Inside a robot's forearm two rails run forward to the wrist. We need a carrier on top of them for the electronics, which should also tie the rails together.

Datum: the flange from which the rails start, and the forearm's axis. Points are (forward, sideways) in mm.
- Rails: 5 mm thick, centred 19.5 mm each side, tops 9 mm above the axis. M2 threads at 14 and 90 forward.
- Two driver boards on top, 42 x 32, centred at (29, 0) and (73, 0). M2 screws at (11, 13), (47, -13), (55, 13) and (91, -13).
- One readout board underneath, 30 x 22. M2 screws at (20, 11) and (44, -5).
- Two cable clips, 4 mm wide, with M2 screws at (98, -4.6) and (98, 15.6).
- Three 2 mm cables rise just in front of the flange, up to 5.5 mm forward.

The round shell narrows forward; at 101 mm its inside radius is 25.8 mm. Fifty a year.

A flat plate does it all, because every fixing lies on one level. It is laser-cut from 2 mm 6061-T6 sheet, and the holes are drilled and tapped in a jig. Two millimetres gives an M2 thread five turns, enough for boards and cable clips, so no loose nuts are needed inside the forearm.

The plate is 44 mm wide, flush with the rails' outer faces. Its top corners then lie 24.6 mm from the axis, inside the shell's 25.8 mm at the narrow end.

It starts 7 mm in front of the flange, which leaves the gap in which the cables rise to the boards. It ends at 101 mm, 1 mm past the clips. Four clearance holes take the screws into the rails, and eight tapped holes take boards and clips. Screwed down at both ends, the plate also keeps the rails from spreading.

The model, in FreeCAD:

```python
"""Wrist deck. x runs forward along the forearm's axis, with the flange at x = 136; z is the height over the axis."""

import FreeCAD as App
import Part
from FreeCAD import Vector

Y, Z = Vector(0, 1, 0), Vector(0, 0, 1)

CLEAR = {2: 2.4, 2.5: 2.9, 3: 3.4, 4: 4.5, 5: 5.5}
LEAD_CLIP = (3.2, 3.1, 3.4)


def plain(spots, along, d, depth):
    return [Part.makeCylinder(d / 2, depth, p, along) for p in spots]


def clear(spots, along, m, depth):
    return plain(spots, along, CLEAR[m], depth)


def tapped(spots, along, m, depth):
    return plain(spots, along, m, depth)


def clip_screw(wide):
    return wide / 2 + 3


DRIVER_HOLES = [(-18, 13), (18, -13)]
READOUT_HOLES = [(-12, -8), (12, 8)]


def board_taps(seat, holes, depth):
    """The tapped holes of a board whose spacers stand on this seat."""
    return tapped([seat.multVec(Vector(x, y, 0)) for x, y in holes], seat.Rotation.multVec(-Z), 2, depth)


def clip_tap(seat, clip, depth):
    return board_taps(seat, [(clip_screw(clip[0]), 0)], depth)


RAIL_Y = 17
RAIL_T = 5
RAIL_TOP = 9
DECK_SCREWS = (150, 226)
RAIL_MID = RAIL_Y + RAIL_T / 2
DECK_X, DECK_T = (143, 237), 2
DECK_CLIPS = [App.Placement(Vector(234, y, RAIL_TOP + DECK_T), App.Rotation(Z, s * 90)) for y, s in ((0, -1), (11, 1))]
WRIST_DRIVER_SEATS = [App.Placement(Vector(x, 0, RAIL_TOP + DECK_T), App.Rotation()) for x in (165, 209)]
FRONT_READOUT_SEAT = App.Placement(Vector(168, 3, RAIL_TOP), App.Rotation(Y, 180))
DECK_FIXINGS = clear([Vector(x, s * RAIL_MID, RAIL_TOP + DECK_T) for x in DECK_SCREWS for s in (1, -1)], -Z, 2, DECK_T)
DECK_TAPS = [h for seat in WRIST_DRIVER_SEATS for h in board_taps(seat, DRIVER_HOLES, DECK_T)] + board_taps(FRONT_READOUT_SEAT, READOUT_HOLES, DECK_T)
DECK_TAPS += [h for seat in DECK_CLIPS for h in clip_tap(seat, LEAD_CLIP, DECK_T)]

width = 2 * (RAIL_Y + RAIL_T)
deck = Part.makeBox(DECK_X[1] - DECK_X[0], width, DECK_T, Vector(DECK_X[0], -width / 2, RAIL_TOP))
corners = [e for e in deck.Edges if e.BoundBox.ZLength > DECK_T / 2]
deck = deck.makeFillet(2, corners)
deck = deck.cut(DECK_FIXINGS + DECK_TAPS)

result = deck
Part.show(result)
```
